We need a mount for the servo motor that turns a robot arm's base through a toothed belt. Take the motor's axis as datum, with the driven pulley 79.75 mm away toward +y. The motor is 80 mm square, with a Ø70 spigot 3 mm high and four screw holes for M6 on a 90 mm circle at 45°; it hangs below the mount. Above are four machined pads on the casting, with M6 threads at x ±50, y ±28. To get the belt over the pulley's flange the motor must move 8 mm toward +y, and to tension it 2 mm the other way from its nominal place. Peak motor torque is about 7 N m on a pulley of 25 mm pitch radius. It sits in a closed, dry housing. 1,500 a year.

The motor has to slide 10 mm in all and then stay put, so the mount is a flat plate with four slots. I laser it from 6 mm mild steel, tap it and zinc it. Steel gives the motor's M6 screws a full diameter of thread.

The slots are 6.6 mm wide. They run 8 mm toward −y and 2 mm toward +y from the pad screws, because the plate moves while the screws stand still. At x ±50 the screws pass beside the 80 mm motor and can be reached from below.

The belt pulls with 7/0.025 = 280 N besides its tension. Four M6 at about 9 kN and a friction of 0.15 hold 5.4 kN, so clamping is enough.

The outline is 122 × 90 mm, which leaves 7.7 mm or more of metal outside every slot. The middle hole is 70.4 mm and clears the spigot, since the belt's tension sets the motor's place.

The model, in build123d:

```python
"""J1 motor plate."""

import math
from collections import namedtuple
from build123d import *

CENTRE = (0, 0)
CLEAR = {3: 3.4, 4: 4.5, 5: 5.5, 6: 6.6, 12: 13.5}
Motor = namedtuple("Motor", "watts torque frame length flange spigot spigot_high pcd screw shaft reach key key_from key_length socket mouth facing grams")
MOTOR_750 = Motor(750, 2.39, 80, 122, 8, 70, 3, 90, 6, 19, 35, 6, 16, 18, (17, 13), 72, 1, 2900)
TAKE_UP = 2
SLACK = {3: 6, 5: 8}
J1_PLATE = 6
J1_SLOTS = [(x, y) for x in (-50, 50) for y in (-28, 28)]


def spot(side, point, level):
    u, v = point
    return Vector({"X": (level, u, v), "Y": (u, level, v), "Z": (u, v, level)}[side[-1]])


def way(side):
    return spot(side, CENTRE, -1 if side[0] == "-" else 1)


def seat(side, point, level, turn=0):
    """A place whose z looks out of that side."""
    return Plane(spot(side, point, level), spot(side, (1, 0), 0), way(side)).location * Rot(0, 0, turn)


def polar(r, angle, about=CENTRE):
    return (about[0] + r * math.cos(math.radians(angle)), about[1] + r * math.sin(math.radians(angle)))


def ring(pcd, count, start=0, about=CENTRE):
    return [polar(pcd / 2, start + 360 * k / count, about) for k in range(count)]


def corners(u0, u1, v0, v1, r):
    """A rounded rectangle as its four corner circles."""
    return [(u0 + r, v0 + r, r), (u1 - r, v0 + r, r), (u1 - r, v1 - r, r), (u0 + r, v1 - r, r)]


def arcs(circles, inset=0):
    """A band laid anticlockwise round circles (u, v, r), hollow where r is negative: centre, radius, start, middle and end of each arc."""
    circles = [(u, v, r - inset) for u, v, r in circles]
    normals = [math.degrees(math.atan2(b[1] - a[1], b[0] - a[0]) - math.acos((a[2] - b[2]) / math.dist(a[:2], b[:2]))) for a, b in zip(circles, circles[1:] + circles[:1])]
    found = []
    for k, (u, v, r) in enumerate(circles):
        sweep = (normals[k] - normals[k - 1]) % 360 - 360 * (r < 0)
        found.append(((u, v), r, *(polar(r, normals[k - 1] + f * sweep, (u, v)) for f in (0, 0.5, 1))))
    return found


def outline(circles, inset=0, axis="Z", level=0):
    if len(circles) == 1:
        return Wire.make_circle(circles[0][2] - inset, Plane(seat("+" + axis, circles[0][:2], level)))
    points = [[spot(axis, p, level) for p in arc[2:]] for arc in arcs(circles, inset)]
    return Wire([edge for a, b in zip(points, points[1:] + points[:1]) for edge in (Edge.make_three_point_arc(*a), Edge.make_line(a[2], b[0]))])


def motor_holes(motor):
    return ring(motor.pcd, 4, 45)


def flat(shape, thick, holes=(), window=None):
    """holes: pairs of diameter and points."""
    with BuildPart() as plate:
        with BuildSketch():
            add(Face(outline(shape)))
            if window:
                add(Face(outline(window)), mode=Mode.SUBTRACT)
            for d, points in holes:
                with Locations(*points):
                    Circle(d / 2, mode=Mode.SUBTRACT)
        extrude(amount=thick)
    return plate.part


shape = corners(-61, 61, -48, 42, 8)
thick = J1_PLATE
motor = MOTOR_750
slots = J1_SLOTS
screw = 6
away = 270
slack = SLACK[5]

with BuildPart() as plate:
    add(flat(shape, thick, [(motor.spigot + 0.4, [CENTRE]), (motor.screw, motor_holes(motor))]))
    with BuildSketch():
        with Locations(*[polar((slack - TAKE_UP) / 2, away, at) for at in slots]):
            SlotCenterToCenter(slack + TAKE_UP, CLEAR[screw], rotation=away)
    extrude(amount=thick, mode=Mode.SUBTRACT)

result = plate.part
```
